Two 12 mm aluminium side plates enclose the ankle motor of a powered foot unit. Please design the spacer that ties them together near the top; it also supports a sheet hood over the motor.

The plates' inner faces are 170 mm apart. Each has a 5.5 mm hole on the spacer's axis. The 2 mm hood lies flat against one side of the spacer, 8 mm from that axis, and has a 5.5 mm hole midway between the plates.

When the ankle brake holds a heavy patient, one plate tries to turn against the other. This spacer's share is about 460 N across its axis, in either direction. The motor's case comes no nearer than 35 mm to the axis. It is dry inside. Yearly need: 160.

A square bar suits this better than a round one because the hood needs a flat seat. I saw it from 16 mm square 6061-T6 and face the ends to 170 mm, square to the axis, since they set the side plates parallel.

With both ends clamped, the bar bends in an S: 460 N × 85 mm = 39 N m at each end. A 16 mm square section has a modulus of 683 mm³, so the stress is 57 MPa, well under the alloy's yield of about 240. Prised over the 8 mm half width, each end screw pulls 39 / 0.008 = 4.9 kN. A stainless A2-70 M5 screw yields at 6.4 kN and is tightened to only about 4.5 kN, so the bar's ends would rock open. The end screws must therefore be of class 8.8, tightened to 6 N m: they grip with about 6 kN.

Each end has an M5 thread 18 mm deep for a screw through the side plate. A third M5 thread crosses the bar at mid-length for the hood screw. The bending moment there is nil, so that hole costs no strength. Stock size on all four sides leaves only sawing, facing, drilling and tapping.

The part in FreeCAD (millimetres):

```python
"""Tie bar."""

import FreeCAD as App
import Part
from FreeCAD import Vector

UNIT_W = 170
TIE = 16


def make_tie_bar():
    bar = Part.makeBox(TIE, TIE, UNIT_W, Vector(-TIE / 2, -TIE / 2, -UNIT_W / 2))
    holes = [
        Part.makeCylinder(5 / 2, 18, Vector(0, 0, UNIT_W / 2), Vector(0, 0, -1)),
        Part.makeCylinder(5 / 2, 18, Vector(0, 0, -UNIT_W / 2), Vector(0, 0, 1)),
        Part.makeCylinder(5 / 2, TIE, Vector(TIE / 2, 0, 0), Vector(-1, 0, 0)),
    ]
    return bar.cut(holes)


result = make_tie_bar()
Part.show(result)
```
